Driving a robot's rubber track, this wheel turns at up to 475 rpm with 3 N m at peak and may hit a wall with 1,700 N, in mud and stones; 200 are made a year. The belt lies on radius 50.5 with 13 lugs to a turn, in two rows that begin 6 mm each side of the track's middle; each lug is 6.5 mm wide, 6.5 high, 9 thick at its root and 2 at its tip. From that middle, outward positive, a gear's flange stands at +4 with a 24.96 mm spigot reaching +12 and three M3 threads on radius 15.5. The gear's fixed round case lies inboard, 82 mm across up to −0.2 and 52 mm up to +3.3, and the frame's lip begins at +12.5.

The wheel has to reach back over a fixed case, so it is a cup: turned from acetal, with the notches and screw holes milled. Acetal runs quietly against rubber and needs no coating.

The cup's inside is 83.4 mm across, which leaves 0.7 mm round the case. Both are round, so the gap stays even and larger stones can't get in to wedge.

A 4 mm web sits on the gear's flange, centred by the spigot. A wall blow bears there with 1,700 / (25 x 3.5) = 19 MPa.

The 13 notches in each row are 9.3 mm wide at the mouth for the 9 mm lugs, and 7.2 deep, so the tips don't touch bottom. Their flanks flare by 20 degrees to let the lugs in and out. They are open at the sides, where mud leaves. The price is a wall of only 1.6 mm between notch and cup. An unbroken 11 mm band between the rows carries the belt.

The model, in CadQuery:

```python
"""Sprocket."""

from math import cos, radians, sin, tan
import cadquery as cq

WHEEL_PITCHES = 13
WHEEL_R = 50.5
TREAD_W = 11
EDGE = 0.5
DRUM_W, DRUM_GAP, WEB_AT, WEB_T = 23, 0.7, 4, 4  # the sprocket is a closed cup over the round gear case; its web begins WEB_AT outside the track's middle
NOTCH_DEEP, NOTCH_R, NOTCH_FLARE = 7.2, 2.9, 20  # 9.3 at the mouth: a pulling lug lags 0.2, and the next one enters clear of the tooth
NOTCH_AT = WHEEL_R - NOTCH_DEEP + NOTCH_R
MODULE = 1
PINION_TEETH = 17
GEAR_TEETH = 40
MESH_PLAY = 0.1  # added between the gears' centres, to keep backlash when these stray
GEAR_CENTRES = MODULE * (PINION_TEETH + GEAR_TEETH) / 2 + MESH_PLAY
SPIGOT_D = 25
GEAR_SCREWS = 3
GEAR_SCREW_R = 15.5
GEAR_SCREW_HOLE = 3.2
CASE_ROOM = (24.5, 10.4)
CASE_WALL = 2
CASE_R = GEAR_CENTRES + CASE_ROOM[1] + CASE_WALL
DRUM_R = CASE_R + DRUM_GAP


def polar(r, angle):
    return r * cos(radians(angle)), r * sin(radians(angle))


GEAR_SCREWS_AT = [polar(GEAR_SCREW_R, k * 360 / GEAR_SCREWS) for k in range(GEAR_SCREWS)]


def notch_flank():
    """From outside the rim along the flare, to where the notch's round floor begins."""
    x, y = polar(NOTCH_R, 90 + NOTCH_FLARE)
    return [(WHEEL_R + 2, y + (WHEEL_R + 2 - NOTCH_AT - x) * tan(radians(NOTCH_FLARE))), (NOTCH_AT + x, y)]


def notch():
    """The gap that takes one lug, lying along +x; it is shut toward the cup, and sheds its mud sideways."""
    mouth, floor = notch_flank()
    return (
        cq.Workplane("XY", origin=(0, 0, TREAD_W / 2))
        .moveTo(*mouth)
        .lineTo(*floor)
        .threePointArc((NOTCH_AT - NOTCH_R, 0), (floor[0], -floor[1]))
        .lineTo(mouth[0], -mouth[1])
        .close()
        .extrude(DRUM_W)
    )


gap = notch()
sprocket = (
    cq.Workplane("XY")
    .cylinder(DRUM_W, WHEEL_R)
    .faces("|Z")
    .edges()
    .chamfer(EDGE)
    .cut(cq.Workplane("XY", origin=(0, 0, WEB_AT + WEB_T)).circle(DRUM_R).extrude(DRUM_W))
    .cut(cq.Workplane("XY", origin=(0, 0, WEB_AT)).circle(DRUM_R).extrude(-DRUM_W))
    .pushPoints([(0, 0)])
    .circle(SPIGOT_D / 2)
    .cutThruAll()
)
sprocket = (
    sprocket.edges("%CIRCLE")
    .edges(cq.selectors.RadiusNthSelector(0))
    .edges("<Z")
    .chamfer(EDGE)
    .pushPoints(GEAR_SCREWS_AT)
    .circle(GEAR_SCREW_HOLE / 2)
    .cutThruAll()
)
for side in (gap, gap.mirror("XY")):
    for k in range(WHEEL_PITCHES):
        sprocket = sprocket.cut(side.rotate((0, 0, 0), (0, 0, 1), k * 360 / WHEEL_PITCHES))

result = sprocket
```
